One disc drives all six regenerative stages of a vacuum pump and carries its drag drum.

- It turns clockwise, seen from above, at 18,000 rpm, at up to 120 °C and 100 K above the fixed plate. Peak torque is 2.4 N m; gas lifts it with an estimated 1,300 N.
- It runs 0.12 mm above the plate. Six slots there, 7.5 mm deep, open into channels 12 to 10 mm high. Slot radii: 100.9–107.35, 85.4–90.81, 71.67–76.53, 59.42–63.75, 48.17–51.97 and 37.67–41.44 mm. A fixed stripper shuts each channel at one place and lets only ring and blades pass, through a slot of the same radii. From the plate's top this slot is 12.58 mm deep at the first ring, 12.08 at the next three and 11.58 at the last two.
- Shaft: Ø22.015 mm with a 4 mm key. A Ø32 shim supports the underside (datum). A steel washer clamps at 40 mm, with a Ø38 skirt reaching down to 36.5 mm. Under it, a 21.5 × 3 O-ring round the shaft shuts the keyway, which would join exhaust and inlet.
- Drum: Ø212.08 spigot, 3.3 mm high, seated at 10 mm, with eight M4 screws on Ø170 and a 195 × 2 O-ring under it. It swells more than the disc.
- The disc must come off for overhaul, and allow balancing.
- 500 a year.

The rim moves at 207 m/s, where a free ring carries 2,760 × 207² = 118 MPa. I use forged 2618, which keeps its strength at 120 °C, turn it to Ø220, and mill the blades.

Six rings stand 8 mm down from the underside, just through the 7.5 mm slots, so that their 600 blades work wholly in the channels. The rings swell outward by an estimated 0.28 mm at the first and 0.11 at the sixth. Their outside gaps are therefore 0.35 to 0.19 mm, while 0.1 to 0.08 is enough inside.

Parts that swell more are held from outside. A lip of Ø212 surrounds the drum's spigot, and the steel washer's skirt surrounds a Ø38 spigot on the hub; speed tightens both fits, and heat the second as well.

Shrinking the drum in dishes the disc, so the underside is faced afterwards.

A Ø64 rim on the hub takes a puller, and twelve M4 holes on Ø128 take trim screws.

CAD program (CadQuery, mm):

```python
"""Rotor disc."""

import cadquery as cq

DRUM_WALLS = [(74, 77.5), (92, 95.5), (106.5, 110)]
STAGES = [(104, 15, 6, 4.5, 132), (88, 13, 5, 4, 120), (74, 11, 4.5, 4, 108), (61.5, 10, 4, 4, 96), (50, 9, 3.5, 3.5, 80), (39.5, 8, 3.5, 3.5, 64)]
RING_HIGH = 8
BLADE_T = 1.2
HUB_RIM = (32, 6)
HUB_FILLET = 7.5
KEY_W = 4
KEYWAY_R = 12.8
TRIM_HOLES = (64, 12, 0)
DISC_THREAD = 6.5
DISC_R, DISC_T, HUB_R, HUB_H, HUB_BORE, HUB_FIT = 110, 16, 22, 40, 22, 0.015
HUB_SPIGOT = 38, 4  # the hub swells more than the shaft, so the steel rotor washer centres it from outside
HUB_SEAL_D = 26.7
HUB_SEAL_L = 4
DRUM_STEP = 6
DRUM_SCREWS = (85, 8, 0)
DRUM_SEAT, DRUM_LIP, DRUM_SEAL = (DRUM_WALLS[0][0] - 0.3, 106), 3, (195, 2)  # the drum swells more than the disc, so a lip centres it from outside
METRIC = {3: (0.5, 3.4, 5.5, 2.5, 6.5), 4: (0.7, 4.5, 7, 3, 8), 5: (0.8, 5.5, 8.5, 4, 9), 6: (1, 6.6, 10, 5, 11), 8: (1.25, 9, 13, 6, 15)}
SQUEEZE, GROOVE_W = 0.77, 1.33  # depth and width of an O-ring's groove, in cords


def window(xs, ys):
    """A rectangle between two x and two y."""
    return cq.Workplane("XZ").moveTo(xs[0], ys[0]).rect(xs[1] - xs[0], ys[1] - ys[0], centered=False)


def turned(profile):
    return profile.revolve(360, (0, 0, 0), (0, 1, 0))


def tap(holes, z, d, depth):
    """Tapped holes on a circle, down from z."""
    radius, count, first = holes
    pitch = METRIC[d][0]
    core, floor = round(d - pitch + 0.01, 1), depth + 2 * pitch
    points = [(0, 0), (d / 2, 0), (d / 2, -depth), (core / 2, -depth), (core / 2, -floor), (0, -floor - 0.3 * core)]
    tool = turned(cq.Workplane("XZ").polyline(points).close()).val()
    return (
        cq.Workplane("XY", origin=(0, 0, z))
        .polarArray(radius, first, 360, count)
        .eachpoint(lambda place: tool.moved(place), useLocalCoordinates=True)
    )


def face_groove(ring, z):
    """The groove of an O-ring (bore, cord) in a face that looks up."""
    inside, cord = ring
    middle = (inside + cord) / 2
    return window((middle - GROOVE_W * cord / 2, middle + GROOVE_W * cord / 2), (z - SQUEEZE * cord, z))


def blade(stage):
    """A ring's first blade: flush with the ring's flanks, and with a concave face that leads clockwise, seen from above."""
    radius, _, width, high, _ = stage
    # the section is a little wider than the ring
    half, bow = (width + 0.4) / 2, (width + 0.4) / 5
    ring = turned(window((radius - width / 2, radius + width / 2), (-RING_HIGH - high, 0)))
    return (
        cq.Workplane("XY", origin=(radius, 0.3, -RING_HIGH))
        .moveTo(-half, 0)
        .threePointArc((0, bow), (half, 0))
        .lineTo(half, BLADE_T)
        .threePointArc((0, bow + BLADE_T), (-half, BLADE_T))
        .close()
        .extrude(-high)
        .intersect(ring)
    )


rings = [p for r, _, w, *_ in reversed(STAGES) for p in ((r - w / 2, 0), (r - w / 2, -RING_HIGH), (r + w / 2, -RING_HIGH), (r + w / 2, 0))]

# The rotor disc's half section. The hub's rim takes a puller.
lip, (rim_r, rim_t), eye, gland = DISC_T - DRUM_STEP + DRUM_LIP, HUB_RIM, HUB_BORE / 2, HUB_SEAL_D / 2
spigot, shoulder = (HUB_SPIGOT[0] + HUB_FIT) / 2, HUB_H - HUB_SPIGOT[1]
disc_profile = [
    (eye, 0.5), (eye + 0.5, 0), *rings, (DISC_R, 0), (DISC_R, lip), (DRUM_SEAT[0], lip), (DRUM_SEAT[0], DISC_T),
    (HUB_R, DISC_T), (HUB_R, shoulder - rim_t), (rim_r, shoulder - rim_t), (rim_r, shoulder), (spigot, shoulder), (spigot, HUB_H - 0.5), (spigot - 0.5, HUB_H),
    (gland + 0.5, HUB_H), (gland, HUB_H - 1), (gland, HUB_H - HUB_SEAL_L), (eye, HUB_H - HUB_SEAL_L)]

disc = turned(cq.Workplane("XZ").polyline(disc_profile).close())
for r, z, corner in [(HUB_R, DISC_T, HUB_FILLET), (HUB_R, shoulder - rim_t, 2), (rim_r, shoulder, 2)]:
    disc = (
        disc.edges("%CIRCLE")
        .filter(lambda e: abs(e.radius() - r) < 1e-3 and abs(e.Center().z - z) < 1e-3)
        .fillet(corner)
    )

disc = (
    disc.cut(turned(window(DRUM_SEAT, (DISC_T - DRUM_STEP, DISC_T))))
    .cut(turned(face_groove(DRUM_SEAL, DISC_T - DRUM_STEP)))
    .cut(tap(DRUM_SCREWS, DISC_T - DRUM_STEP, 4, DISC_THREAD))
    .cut(tap(TRIM_HOLES, DISC_T, 4, DISC_THREAD))
    .cut(cq.Workplane("XY").box(KEY_W, KEYWAY_R, HUB_H, centered=(True, False, False)))
)

blades = []
for stage in STAGES:
    count = stage[-1]
    one = blade(stage).solids().val()
    blades += [one.moved(cq.Location((0, 0, 0), (0, 0, 1), 360 * k / count)) for k in range(count)]

result = disc.union(cq.Workplane("XY").newObject(blades), glue=True)
```
